A hot ladle stands on this floor half, one of two that meet on the middle line of a weighing platform: 590 kN on a flat base 1.9 m square, set down within 100 mm of the middle, perhaps on a bed of sand or brick, with slag dripping within a 3.3 m square. Measured from the platform's middle, cross walls 15 mm thick carry the floor at 910 and 1,250 mm ahead and behind, box beams 150 mm wide run between the inner two at 0, 500 and 1,000 mm to each side, and the platform's end and side walls have their outer faces at 1,845 and 1,870 mm. Twenty halves are needed a year, and the cart may be 2,100 mm wide to each side.

The base's edge is never more than 1,050 from the middle. Sideways the outer beams reach 1,075, and lengthwise the edge lies over the 325 gap between two cross walls. The plate therefore has to bridge 350 at most, between the beams. The base presses with 590 kN / 1.9² m² = 0.163 MPa. On a simple span of 350, a 15 mm plate then sees 67 MPa, so 15 mm S355 carries the ladle bare and doesn't count on the bed to spread the load.

Each half is 3,700 x 1,875, a plain rectangle that comes out of stock 2 m wide. Between the inner cross walls the seam lies on the middle beam, which backs its weld there. The outer edges stand 5 beyond the platform's walls, and that leaves a ledge for the welds beneath and catches the drips well outside their 3.3 m square.

The three free edges are broken by 0.5 on both faces, for hands and for the paint. The seam's edge is bevelled by 30° from the top, down to a land of 2, because between two square edges a MAG weld from above reaches only a few millimetres into the 15. The halves are alike, one turned round, so their bevels meet in a V of 60°, 15 wide at the top, and the first run melts through the lands.

The model, in build123d:

```python
"""Tray floor. Half the floor, bare: the rim holds the bed of sand or brick that the works lay for their ladle.
Drawn about the half's own middle, x along the cart, with the underside on z = 0 and the seam on the -y side."""

from build123d import *

WIDTH = 3750
HALF = WIDTH / 2
STOUT = 15
EDGE_BREAK = 0.5  # ground on the plates whose edges a hand meets
TRAY_L = 3700
SEAM_BEVEL, SEAM_LAND = 30, 2  # from the top, so that a MAG weld from above goes through the plate


def flat_bar(length, width, t):
    with BuildPart() as bar:
        with BuildSketch():
            Rectangle(length, width)
        extrude(amount=t)
    return bar.part


def broken(blank, *seams):
    """A plate with the edges of its outline and windows broken on both faces; the sides given are welded, and stay square."""
    with BuildPart() as plate:
        add(blank)
        faces, free = plate.faces().filter_by(Axis.Z).sort_by(Axis.Z), []
        for face in (faces[0], faces[-1]):
            outline = face.outer_wire().edges()
            welded = [outline.sort_by(side)[-1] for side in seams]
            free += [edge for edge in outline if edge not in welded]
            free += [edge for wire in face.inner_wires() if len(wire.edges()) > 1 for edge in wire.edges()]
        chamfer(free, EDGE_BREAK)
    return plate.part


blank = broken(flat_bar(TRAY_L, HALF, STOUT), -Axis.Y)
with BuildPart() as tray_floor:
    add(blank)
    split(bisect_by=Plane(Pos(0, -HALF / 2, SEAM_LAND) * Rot(90 - SEAM_BEVEL, 0, 0)), keep=Keep.BOTTOM)

result = tray_floor.part
```
